- Upright lengthwise plate in a carrier's welded chassis, needed at two corners: rear right and front left. 600 a year.
- Datum: floor level under the middle of the wheel axle; y is the distance from the axle line, x outward, mm.
- Stands on a 3.4 mm tray, top at z 31.4, with locating slots 20.4 long at y 100 and 290.
- The motors reach y 31; the battery box reaches x 100.5.
- Rear: a castor pad lies at z 100 from y 203 to 336 and brings up to 770 N. A battery clamp takes M5 at x 122.5, y 120 and 172, z 135, pulling 125 N in all.
- Front: two cross plates 3 thick and 46 high at y 160 and 216 run through it. A scanner bridge ends at x 106, with a tab 20 × 4.8 at y 304, z 86 to 91.
- Electronics mounts: M4 at x 120.5, z 135; y 68 at the rear, 189 at the front.

Both corners need a web of the same height and length, so one piece carries the features of both and saves a part number. The price is a few slots and holes that each corner leaves unused.

It is laser cut from 3.04 mm S235 and folded once. The web stands at x 106, clear of the battery box. It starts at y 52, so the motors pass between front and rear ribs.

From y 52 to 199 it rises to z 135 and turns outward in a flange that reaches x 130. This gives the rubber mounts and the battery clamp a level seat. Beyond y 199 it drops to z 100 and carries the castor pad along its whole edge.

Two tabs, 3 mm deep, set it in the tray without standing out below. Two slots 3.44 mm wide and open at the foot let it drop over the cross plates, and a third takes the bridge's tab. Two rounded windows are cut in the web.

CAD program (CadQuery, mm):

```python
"""Mirrored rib, as it stands at the rear right; turned half round about z, it is the front left one. The origin is the brief's datum, but outward is -x."""

import cadquery as cq

SIDES = (1, -1)
FRAME = 3.04
TRAY = 3.42
CLEVIS = 4.76
CLEAR = {3: 3.4, 4: 4.5, 5: 5.5, 6: 6.6, 8: 9}  # clearance holes by thread
WELD_NUT = {5: (7, 10, 4), 8: (10.5, 14, 6.5)}  # DIN 929: pilot, across flats, height
TRAY_Z = 28
FLOOR_Z = TRAY_Z + TRAY
MEMBER_Y = 28
MEMBER_H = 46
RIB_X, RIB_Y, RIB_STEP_Y, RIB_TOP_Z, RIB_FLANGE_X, RIB_TABS_Y = 106, 52, 199, 135, 130, (100, 290)
RIB_WINDOWS = ((112, 84, 66, 56), (272, 62, 80, 28))  # y, z, length, height
TAB_L, TAB_H, TAB_PLAY = 20, 3, 0.4
PAD_Y = (203, 336)
BRIDGE_Y = -304
BRIDGE_Z = 86
CASTOR_H = 100
PIVOT_Y = -188
RETAINER_SCREW_X = 122.5
RETAINER_SCREWS_Y = (120, 172)
MOUNT_X = 120.5
MOUNTS_Y = (-189, 68)

MEMBERS_Y = [PIVOT_Y + j * MEMBER_Y for j in SIDES]


def make_rib():
    """The rib before it is mirrored, with outward as +x; its flange carries a rubber mount and, at the rear, the battery clamp.
    At the front its two slots drop over the cross plates, and a third takes the scanner bridge's tab."""
    inner_bend = (RIB_X + FRAME, (RIB_Y + RIB_STEP_Y) / 2, RIB_TOP_Z - FRAME)
    rib = (
        cq.Workplane("XZ", origin=(0, RIB_STEP_Y, 0))
        .polyline([
            (RIB_X, FLOOR_Z),
            (RIB_X + FRAME, FLOOR_Z),
            (RIB_X + FRAME, RIB_TOP_Z - FRAME),
            (RIB_FLANGE_X, RIB_TOP_Z - FRAME),
            (RIB_FLANGE_X, RIB_TOP_Z),
            (RIB_X, RIB_TOP_Z),
        ])
        .close()
        .extrude(RIB_STEP_Y - RIB_Y)
        .edges("<X and >Z").fillet(2 * FRAME)
        .edges(cq.selectors.NearestToPointSelector(inner_bend)).fillet(FRAME)
    )

    web = cq.Workplane("YZ", origin=(RIB_X, 0, 0))
    plate = (
        web.moveTo(RIB_Y, FLOOR_Z)
        .rect(PAD_Y[1] - RIB_Y, CASTOR_H - FLOOR_Z, centered=False)
        .extrude(FRAME)
    )
    tabs = web.pushPoints([(y, FLOOR_Z) for y in RIB_TABS_Y]).rect(TAB_L, 2 * TAB_H).extrude(FRAME)
    rib = rib.union(plate).union(tabs)

    for y, z, length, height in RIB_WINDOWS:
        rib = rib.cut(web.moveTo(y, z).rect(length, height).extrude(FRAME).edges("|X").fillet(10))
    slots = (
        web.pushPoints([(-y, FLOOR_Z) for y in MEMBERS_Y])
        .rect(FRAME + TAB_PLAY, 2 * MEMBER_H)
        .extrude(FRAME)
    )
    bridge_slot = (
        web.moveTo(-BRIDGE_Y, BRIDGE_Z + CLEVIS / 2)
        .rect(TAB_L + TAB_PLAY, CLEVIS + TAB_PLAY)
        .extrude(FRAME)
    )
    rib = rib.cut(slots).cut(bridge_slot)

    flange = cq.Workplane("XY", origin=(0, 0, RIB_TOP_Z))
    for x, places, diameter in (
        (MOUNT_X, MOUNTS_Y, CLEAR[4]),
        (RETAINER_SCREW_X, RETAINER_SCREWS_Y, WELD_NUT[5][0]),
    ):
        rib = rib.cut(flange.pushPoints([(x, abs(y)) for y in places]).circle(diameter / 2).extrude(-FRAME))
    return rib


result = make_rib().mirror("YZ")
```
